A robot vacuum's battery pack is pushed up into a well from below and held there by a door. Something must fill the gap above the pack so that it doesn't rattle.

- The well's roof is flat, about 70 × 38 mm. At the end where the pack's plug sits, a window for the plug cuts 7 mm into the roof, about 22 mm wide and midway across.
- The pack shows the roof two round cells side by side, 66 mm long and 19 mm in diameter. Their axes lie 18.6 mm apart, evenly about the well's middle.
- The gap between roof and cell crowns is 1.3 mm, give or take the tolerances of pack, door and well.
- The pack weighs 200 g. Knocks may throw it upward with ten times its weight.
- It must stay in the well when the pack is changed.
- Indoors, warm from charging.
- 300,000 a year.

The gap varies, so the part has to be soft. A rigid spacer would either rattle or stop the door from closing. I cut it from foam sheet on a steel-rule die and glue it to the roof, so it stays put when the pack comes out.

The sheet is 2 mm thick. Over the cell crowns it is squeezed to 1.3 mm, about a third, which leaves it pressing even if the gap opens by a few tenths. At 30 mm wide it reaches 5.7 mm past each crown line, so both cells are held although the pack may sit a little off centre. At 56 mm long it covers most of the 66 mm cells and keeps clear of the well's ends. It is glued 5 mm off the well's middle, away from the plug's window, so that it stops 5 mm short of the window's edge. The corners have a 3 mm radius: the die's rule bends round them in one piece, and a round corner is slower to peel.

CAD program (OpenSCAD, mm):

```openscad
// Battery pad. The origin is the middle of its lower face, on which the cells press; the upper face is glued to the roof, 5 mm off the well's middle.

$fn = 96;

length = 56;
width = 30;
thickness = 2;
corner_r = 3;

module patch(length, width, r) {
    offset(r = r)
        square([length - 2 * r, width - 2 * r], center = true);
}

linear_extrude(height = thickness)
    patch(length, width, corner_r);
```
